Behind each tray of a serving robot sits a small circuit board that looks at the dishes. Design the piece that carries it between two upright rails; it also holds the back shell of the robot at that height.

From the piece's middle, in mm: the rails have M5 threads at 58 to either side, and their outer faces lie at 78. The board is 46 x 56 with two holes at ±18, and stands 12 off on M3 standoffs. The shell comes from the other side with two bosses at ±29 for 3.5 mm tapping screws. The shell is over 800 tall and is fixed in height elsewhere, so it must be free to grow or shrink by 2 up and down here. Somebody may pull the shell with 50 N at this point. It is dry inside. Volume: 8,000 a year.

All three neighbours fix on one line, so a flat strip is enough: 150 x 36 mm, 1.9 mm thick, corners R5. It stays 3 mm inside the rails' outer faces.

Flat and needed 8,000 times a year, it suits a compound die that pierces and blanks in one stroke. 5052-H32 aluminium is soft enough for the standoffs to be pressed into 4.2 mm holes, and needs no coating indoors.

The rails' holes are 5.5 mm. The shell's are upright slots, 4 mm wide and 8 long, which give the tall moulding its 2 mm either way.

A pull of 50 N puts 25 N on each slot, 29 mm from the rail's screw. Across a slot 28 mm of width remain, so the stress is 25 x 29 / 16.8 = 43 MPa, about a quarter of yield.

The model, in build123d:

```python
"""Sensor plate."""

from build123d import *

THIN = 1.9
CLEAR = {2.9: 3.4, 3: 3.4, 3.5: 4, 4: 4.5, 5: 5.5, 6: 6.6, 8: 9}
SLIP = 4  # what a slot gives a long moulding for its shrinkage and warmth
REAR, FRONT = -1, 1
TRAY_LEVELS = [358 + 213 * k for k in range(4)]
SENSOR_UP = 55
STANDOFF_D = 4.2
RAIL_Y = 58
SENSOR_LEVELS = [z + SENSOR_UP for z in TRAY_LEVELS]
SHELL_SCREWS = {REAR: [(29, z) for z in SENSOR_LEVELS], FRONT: [(100, z) for z in (556, 960, 1040)]}
SENSOR_PLATE = (150, 36)
SENSOR_HOLE = 18


def drill(plane, spots, d, depth=8):
    """Holes in the piece that is being built, depth to each side of the plane."""
    with Locations(*[plane * Pos(*spot) for spot in spots]):
        Cylinder(d / 2, 2 * depth, mode=Mode.SUBTRACT)


def slot(plane, spots, d, turn=90, depth=8):
    """Slotted holes in the piece that is being built; unless turned otherwise, they run along the plane's y."""
    with BuildSketch() as outline:
        SlotCenterToCenter(SLIP, d, rotation=turn)
    for spot in spots:
        extrude(plane * Pos(*spot) * outline.face(), depth, both=True, mode=Mode.SUBTRACT)


with BuildPart() as plate:
    with BuildSketch():
        RectangleRounded(*SENSOR_PLATE, 5)
    extrude(amount=THIN)
    for cut, y, d in ((drill, RAIL_Y, CLEAR[5]), (slot, SHELL_SCREWS[REAR][0][0], CLEAR[3.5]), (drill, SENSOR_HOLE, STANDOFF_D)):
        cut(Plane.XY, [(y, 0), (-y, 0)], d)

result = plate.part
```
